Upper shell of a children's robot, 10,000 a year. The depot may unscrew it several times in its life.

Datum: floor under the head's centre; x across, y to the rear, z up.

- Head: a 182 mm ball at z 297, moving about its centre. Gap under 5 mm.
- Lower edge: on a waist band 5 mm high, 2.5 mm above its middle line, which lies at z 108 in front, 75 at y 2 and 50 behind; outline there 249 × 248 mm.
- Screen unit: 190 wide, reaching 61 above and 64 below (0, −108, 108), leaning back 8°.
- Neck plate: M4 screws come up through it at (±84, −20) and (±66, 88); its top is at z 188 and 218 there.
- Screen cradle: two upright tabs, 2.5 thick, top at z 179, at (±64, −75). A child's push can put 30 N rearward on one.
- Camera window, 9.4 mm, front centre at z 197; microphone, 7 mm, right shoulder at y 30, z 227.

ABS, injection moulded with a 2.5 mm wall: the shape is doubly curved, and the shell carries little but itself and the tabs' push. The skin leans in by 1° toward the top, so it leaves the cavity.

The collar is cut by a ball of 92.8 mm radius about the head's centre, which leaves 1.8 mm at every head angle. The screen's opening has 0.25 mm all round.

Four bosses, 10.2 mm across, come down to the neck plate. Each has a 5.6 mm bore for an M4 insert, because threads formed in plastic would wear with repeated opening. A stock M4 insert for melting in is about 6 mm over its knurls and asks for 5.6 mm; a 5 mm bore would be 0.6 mm too small. The bosses have a 2.3 mm wall round the bore.

Over each tab hangs a forked rib. Its slot is 2.6 mm wide with a flared mouth, so the shell finds the tabs as it is lowered. At 30 N the rear tine sees about 8 MPa.

Slides form the holes for camera and microphone. Two vent slots lie behind the microphone.

The model, in build123d:

```python
"""Upper body."""

import math
from functools import cache
from build123d import *

X, Y, Z = Vector(1, 0, 0), Vector(0, 1, 0), Vector(0, 0, 1)
SIDES = (1, -1)
DRAFT = 1
FINE_DRAFT = 0.6
SEAM = 0.25
LEAD_IN = 0.4
WALL = 2.5
BODY_ROWS = [
    (-92, 14, 116, 14, 108, 3.1, 2.8),
    (-100, 17, 123, 17, 114.5, 3.1, 2.8),
    (-105.5, 25, 129.5, 25, 120, 3.2, 2.8),
    (-109, 37, 134.5, 36, 123.5, 3.3, 2.8),
    (-111.5, 52, 136, 48, 124.5, 3.4, 2.8),
    (-112, 78, 136, 78, 124.5, 3.5, 2.8),
    (-112, 106, 135.5, 108, 124.5, 3.5, 2.8),
    (-108, 130, 135, 140, 124.5, 3.6, 2.78),
    (-102.5, 152, 133.5, 174, 124, 3.7, 2.7),
    (-96, 169, 131.5, 204, 121.5, 3.5, 2.6),
    (-90.5, 181, 127.5, 229, 117, 3, 2.45),
    (-84.5, 190.5, 123, 249, 111.5, 2.5, 2.25),
    (-79.5, 197, 119, 263, 106, 2.15, 2.1),
    (-77.5, 204, 116, 272, 102, 2, 2),
    (-76.5, 211, 112.5, 279, 100, 2, 2),
    (-74, 217.5, 106.5, 283, 96, 2, 2),
    (-68, 224, 98, 284.5, 88.5, 2, 2),
    (-59, 231.5, 87, 285, 78, 2, 2),
]
BAND_PATH = [(-140, 108), (-98, 108), (-70, 107), (-45, 103), (-20, 93), (2, 75), (16, 60), (32, 51), (60, 50), (160, 50)]  # y, z
BAND_HEIGHT = 5
CAMERA_Z, CAMERA_D = 197, 9.5
MIC_AT, MIC_D = (30, 227), 7  # y, z on the right shoulder
VENT_AT, VENT, VENT_PITCH = (47, 238), (2.5, 8), 4.5
POST_LENGTH = 155
POSTS = [(side * x, y, z) for x, y, z in ((62, -20, 30), (44, 88, 60)) for side in SIDES]
SCREEN_AT, SCREEN_TILT = (0, -108, 108), 8
TABLET_HALF, TABLET_TOP, TABLET_BOTTOM, TABLET_SIDE_R = 95, 61, 64, 215
BEZEL_ROWS = [
    (-17, 0, 0, 0, 14), (-12, 0.15, 0.15, 0.15, 14), (-7, 0.4, 0.5, 0.6, 14), (-2.5, 1, 1.9, 2.8, 12.5),
    (0.6, 2, 4, 6.3, 10.5), (2, 3.2, 6.2, 9.5, 8.5)
]
TAB_X = 64
TAB_Y = -75
TAB_TOP = 179
HEAD_Z = 297
HEAD_R = 91
COLLAR_GAP = 1.8
PLATE_THICK = 3
BODY_SCREWS = [(side * x, y, z + POST_LENGTH) for x, (_, y, z) in zip((84, 66), POSTS[::2]) for side in SIDES]
BODY_BOSSES = [(x, y, z + PLATE_THICK) for x, y, z in BODY_SCREWS]
INSERT_D, INSERT_LENGTH = 5.6, 6  # bore for a melted-in M4 insert, about 6 over its knurls
SCREEN = Location(SCREEN_AT, (90 - SCREEN_TILT, 0, 0))


def tan(angle):
    return math.tan(math.radians(angle))


def polar(radius, angle):
    return radius * math.cos(math.radians(angle)), radius * math.sin(math.radians(angle))


def facing(at, way):
    """A place whose z axis points along way."""
    return Plane(origin=at, z_dir=way).location


def rod(at, way, d, length, draft=0):
    """A round bar that starts with diameter d and widens by its draft."""
    plane = Plane(origin=at, z_dir=way)
    return Solid.make_cone(d / 2, d / 2 + length * tan(draft), length, plane) if draft else Solid.make_cylinder(d / 2, length, plane)


def turned(profile):
    """A profile of radii and heights, revolved about z."""
    return Solid.revolve(Face(Wire.make_polygon([(r, 0, z) for r, z in profile])), 360, Axis.Z)


def bore(mouth, way, d, depth, lead=LEAD_IN):
    """A hole with a lead-in chamfer."""
    r = d / 2
    return facing(mouth, way) * turned([(0, 0), (r + lead, 0), (r, lead), (r, depth), (0, depth)])


def ball(radius):
    return Rot(90, 0, 0) * Solid.make_sphere(radius, Plane.YZ)


def cut(*solids):
    add(list(solids), mode=Mode.SUBTRACT)


def rib(start, end, way, height, thick=1.6):
    """A drafted rib that stands on the line from start to end."""
    start, end = Vector(start), Vector(end)
    plane = Plane((start + end) / 2, x_dir=end - start, z_dir=way)
    return Solid.extrude_taper(Face.make_rect((end - start).length, thick, plane), plane.z_dir * height, FINE_DRAFT)


def both_sides(half):
    return [*half, *[(-x, y) for x, y in reversed(half)]]


def smooth(rows, steps):
    """More rows between the given ones, on curves that never overshoot them."""
    ends = [[2 * a - b for a, b in zip(rows[k], rows[k + way])] for k, way in ((0, 1), (-1, -1))]
    padded, out = [ends[0], *rows, ends[1]], []

    def slope(a, b, c):
        return 2 * (b - a) * (c - b) / (c - a) if (b - a) * (c - b) > 0 else 0

    for k in range(len(rows) - 1):
        for t in (i / steps for i in range(steps)):
            out.append([
                (1 - t) ** 2 * ((1 + 2 * t) * b + t * slope(a, b, c)) + t * t * ((3 - 2 * t) * c + (t - 1) * slope(b, c, d))
                for a, b, c, d in zip(*padded[k : k + 4])
            ])
    return [*out, rows[-1]]


BAND_LINE = smooth(BAND_PATH, 3)


def band_z(y):
    return next(p + (q - p) * (y - a) / (b - a) for (a, p), (b, q) in zip(BAND_LINE, BAND_LINE[1:]) if y <= b)


def body_ring(row, count=48):
    """Points round one row. The skin leans in by the draft above and below the waist band."""
    front_y, front_z, rear_y, rear_z, half, front_n, rear_n = row
    middle = Vector(0, front_y + rear_y, front_z + rear_z) / 2
    reach = Vector(0, rear_y - front_y, rear_z - front_z) / 2
    points = []
    for c, s in (polar(1, 360 * k / count) for k in range(count)):
        n = rear_n if c > 0 else front_n
        point = middle + (X * half * s + reach * c) * (abs(s) ** n + abs(c) ** n) ** (-1 / n)
        lean = abs(point.Z - band_z(point.Y)) * min(max((204 - front_z) / 35, 0), 1)
        points.append(point - Vector(s, c, 0) * lean * tan(DRAFT))
    return points


@cache
def body(inset=0):
    """The body as one solid, from the floor to the collar; with inset, the same skin that far inside."""
    rows = smooth(BODY_ROWS, 2)
    grid, wires = [body_ring(row) for row in rows], []
    for i, ring in enumerate(grid):
        below, above, count = grid[max(i - 1, 0)], grid[min(i + 1, len(grid) - 1)], len(ring)
        inward = [(ring[(k + 1) % count] - ring[k - 1]).cross(above[k] - below[k]).normalized() for k in range(count)]
        if i in (0, len(grid) - 1):
            square = (ring[0] - ring[count // 2]).cross(X).normalized() * (1 if i else -1)
            inward = [way + square * (1 - way.dot(square)) for way in inward]
        points = [point + way * inset for point, way in zip(ring, inward)]
        wires.append(Wire(Edge.make_spline(points, periodic=True, parameters=list(range(count + 1)))))
    return Solid.make_loft(wires)


@cache
def below_band(rise):
    """All that lies under the middle line of the waist band, lifted by rise."""
    line = [Vector(-200, y, z + rise) for y, z in BAND_LINE]
    corners = [line[-1], line[-1] + Y * 60, (-200, 220, -60), (-200, -200, -60), line[0] - Y * 60, line[0]]
    return Solid.extrude(Face(Wire([Edge.make_spline(line), *Wire.make_polygon(corners, close=False).edges()])), X * 400)


def tablet_outline(depth, side, top=None, bottom=None, corner=None):
    """The tablet's barrel-sided outline at a depth, drawn in by so much at the sides, the top and the bottom."""
    top, bottom = TABLET_TOP - (side if top is None else top), (side if bottom is None else bottom) - TABLET_BOTTOM
    middle = (TABLET_TOP - TABLET_BOTTOM) / 2
    right = [(TABLET_HALF - side - (y - middle) ** 2 / (2 * TABLET_SIDE_R), y, depth) for y in (bottom, middle, top)]
    left = [(-x, y, z) for x, y, z in reversed(right)]
    face = Face(Wire([
        Edge.make_three_point_arc(*right), Edge.make_line(right[2], left[0]), Edge.make_three_point_arc(*left), Edge.make_line(left[2], right[0])
    ]))
    return face.fillet_2d(corner or BEZEL_ROWS[0][4] - side, face.vertices())


def tablet_opening(gap=SEAM):
    return SCREEN * Solid.extrude(tablet_outline(-27, -gap), Z * 150)


def cradle_fork(x):
    """A rib that hangs from the chest, with a flared slot for a tab of the cradle."""
    mouth, half = TAB_TOP - 8, WALL / 2 + 0.05
    fork = rib((x, TAB_Y - 16, mouth + 35), (x, TAB_Y + 13, mouth + 35), -Z, 35, 2.2)
    slot = both_sides([(half + 2, mouth), (half + 0.05, mouth + 3.5), (half, TAB_TOP + 1.5)])
    return fork - Solid.extrude(Face(Wire.make_polygon([(x - 2, TAB_Y + y, z) for y, z in slot])), X * 4)


def camera_hole():
    return [rod((0, -70, CAMERA_Z), -Y, CAMERA_D, 30)]


def shoulder_holes():
    vent = Pos(-85, *VENT_AT) * Plane.YZ.location * Face.make_rect(*VENT)
    slot = Solid.extrude(vent.fillet_2d(1, vent.vertices()), X * -40)
    return [rod((-90, *MIC_AT), -X, MIC_D, 40), slot, Pos(0, -VENT_PITCH) * slot]


with BuildPart() as shell:
    add(body())
    cut(body(WALL), below_band(BAND_HEIGHT / 2), tablet_opening(), Pos(0, 0, HEAD_Z) * ball(HEAD_R + COLLAR_GAP))
    for tip in BODY_BOSSES:  # bosses for the inserts
        add(rod(tip, Z, INSERT_D + 4.6, 75, FINE_DRAFT) & body(WALL / 2))
        cut(bore(tip, Z, INSERT_D, INSERT_LENGTH + 1), rod(tip, Z, INSERT_D - 0.1, 60, -0.5) & body(WALL + 0.2))
    cut(*camera_hole(), *shoulder_holes())
    add([cradle_fork(side * TAB_X) & body(WALL / 2) for side in SIDES])

result = shell.part
```
